This piece bolts a 34 kg servo motor to a machine, carries its front bearing and shaft seal, and closes the front against dust and water jets (IP65). Measured rearward from the mounting face, the machine takes a 190 mm square with a 120 h7 pilot 4 mm high and four M12 bolts on the diagonals of a 215 mm circle; a 40 x 65 x 8 seal lies from -3 to 5 mm, a 50 mm retaining ring turns just ahead of the bearing, and the 80 mm outer ring of a 6208 lies from 9 to 27 mm. The motor housing starts at 22 mm with a 145 H6 bore, sealed by a 142 x 2 O-ring, and eight M5 threads on a 164 mm circle, 14° each side of the diagonals, and a retainer with four M5 screws on a 96 mm circle clamps the ring from behind. The bearing brings 1,850 N across and 670 N along the shaft, the housing 50 Nm; 300 a year.

The bearing reaches 5 mm behind the housing's front face, so the seat has to run on into the spigot. I make the spigot 13 mm long: it covers the whole ring, leaves 8 mm of bore to guide the retainer, and has room outside for an O-ring groove. The piece is 6061-T6, a square sawn from flat bar and turned on both sides, since everything that must run true is round.

The bearing seat is 79.98 mm, a light press. Its shoulder is relieved inside 70 mm so that it touches the outer ring only, and the web ahead is bored to 58 mm to clear the retaining ring. The eight screw heads are 5 mm high and sink 5.2 mm, below the mounting face, so the machine's face seats flat. The retainer's four M5 threads are 11 mm deep in the spigot's end.

The model, in build123d:

```python
"""Front flange."""

from math import cos, radians, sin
from build123d import *

FLANGE_W, FLANGE_T, FLANGE_R = 190, 22, 16
PILOT_D, PILOT_H = 120, 4
MOUNT_CIRCLE, MOUNT_D = 215, 14  # clearance holes for M12
SCREW_CIRCLE, SCREW_SPREAD = 164, 14  # a screw this many degrees to each side of a diagonal
SCREW_HOLE, SCREW_BORE, SCREW_SINK = 5.8, 9.5, 5.2  # ISO 273 coarse, for ISO 4762 M5
BREAK, LEAD = 0.5, 1  # broken edges, lead-in chamfers
FRONT_SPIGOT_L, WEB_D = 13, 58
RELIEF_D, RELIEF_L = 70, 1.5  # the shoulder touches the outer ring only
RETAINER_CIRCLE = 96
FRONT_REGISTER = 145
SPIGOT_PLAY = 0.04
GLAND_W = 2.7
GLAND_DEPTH = 1.5
GLAND_FROM = 4.5
PITCH = {3: 0.5, 4: 0.7, 5: 0.8}  # ISO 261 coarse threads
RETAINER_THREAD = 11
FRONT_BEARING, FRONT_BEARING_AT = (40, 80, 18), 9  # ISO 15 size 6208
SEAT_GRIP = 0.02
SEAL_D = 65
SEAL_W = 8
SEAL_AT = -3


def polar(radius, angle):
    return radius * cos(radians(angle)), radius * sin(radians(angle))


BODY_SCREWS = [polar(SCREW_CIRCLE / 2, corner + side * SCREW_SPREAD) for corner in range(45, 360, 90) for side in (-1, 1)]
MOUNT_HOLES = [polar(MOUNT_CIRCLE / 2, corner) for corner in range(45, 360, 90)]
RETAINER_SCREWS = [polar(RETAINER_CIRCLE / 2, corner) for corner in range(45, 360, 90)]
HIGH = (Align.CENTER, Align.CENTER, Align.MAX)


def rounded(corners, plane=Plane.XY):
    """A closed outline through corners (u, v) or (u, v, radius)."""
    with BuildSketch(plane) as outline:
        Polygon(*[c[:2] for c in corners], align=None)
        for radius in sorted({c[2] for c in corners if len(c) > 2}):
            spots = [Vector(c[:2]) for c in corners if c[2:] == (radius,)]
            fillet([v for v in outline.vertices() if any((Vector(v) - s).length < 1e-6 for s in spots)], radius)
    return outline.sketch


def half_section(corners):
    """The outline (radius, z) of a piece that is revolved about z."""
    return rounded(corners, Plane.XZ)


def spigot(register, foot, length, way, play=SPIGOT_PLAY):
    """Corners (radius, z) along a spigot with its O-ring groove and lead-in, from its foot to its end."""
    r, root = (register - play) / 2, register / 2 - GLAND_DEPTH
    steps = [(r, 0), (r, GLAND_FROM), (root, GLAND_FROM), (root, GLAND_FROM + GLAND_W), (r, GLAND_FROM + GLAND_W), (r, length - BREAK), (r - BREAK, length)]
    return [(radius, foot + way * along) for radius, along in steps]


def tap_drill_depth(size, depth):
    return depth + 3 * PITCH[size]


def tapped(size, depth):
    """A blind metric thread, down from each of the current locations."""
    Cylinder(size / 2, depth, align=HIGH, mode=Mode.SUBTRACT)
    Cylinder((size - PITCH[size]) / 2, tap_drill_depth(size, depth), align=HIGH, mode=Mode.SUBTRACT)


def rims(part, diameter, *stations):
    """The round edges of that diameter at those heights."""
    return [e for e in part.edges().filter_by(GeomType.CIRCLE)
            if abs(2 * e.radius - diameter) < 1e-4 and any(abs(e.arc_center.Z - z) < 1e-4 for z in stations)]


FRONT_FACE = Plane((0, 0, 0), x_dir=(1, 0, 0), z_dir=(0, 0, -1))

seat_d = FRONT_BEARING[1] - SEAT_GRIP
back, seal_floor = FLANGE_T + FRONT_SPIGOT_L, SEAL_AT + SEAL_W
with BuildPart() as flange:
    with BuildSketch():
        RectangleRounded(FLANGE_W, FLANGE_W, FLANGE_R)
    extrude(amount=FLANGE_T)
    chamfer(flange.edges().group_by(Axis.Z)[0], BREAK)
    Cylinder(PILOT_D / 2, PILOT_H, align=HIGH)
    revolve(half_section([(0, FLANGE_T), *spigot(FRONT_REGISTER, FLANGE_T, FRONT_SPIGOT_L, 1), (0, back)]), Axis.Z)
    revolve(half_section([
        (0, -PILOT_H), (SEAL_D / 2, -PILOT_H), (SEAL_D / 2, seal_floor), (WEB_D / 2, seal_floor),
        (WEB_D / 2, FRONT_BEARING_AT - RELIEF_L), (RELIEF_D / 2, FRONT_BEARING_AT - RELIEF_L), (RELIEF_D / 2, FRONT_BEARING_AT),
        (seat_d / 2, FRONT_BEARING_AT), (seat_d / 2, back), (0, back)]), Axis.Z, mode=Mode.SUBTRACT)
    chamfer(rims(flange, PILOT_D, -PILOT_H), BREAK)
    chamfer(rims(flange, SEAL_D, -PILOT_H) + rims(flange, seat_d, back), LEAD)
    with Locations(FRONT_FACE):
        with Locations(*MOUNT_HOLES):
            CounterSinkHole(MOUNT_D / 2, MOUNT_D / 2 + BREAK, counter_sink_angle=90)
        with Locations(*BODY_SCREWS):
            CounterBoreHole(SCREW_HOLE / 2, SCREW_BORE / 2, SCREW_SINK)
    with Locations((0, 0, back)), Locations(*RETAINER_SCREWS):
        tapped(5, RETAINER_THREAD)

result = flange.part
```
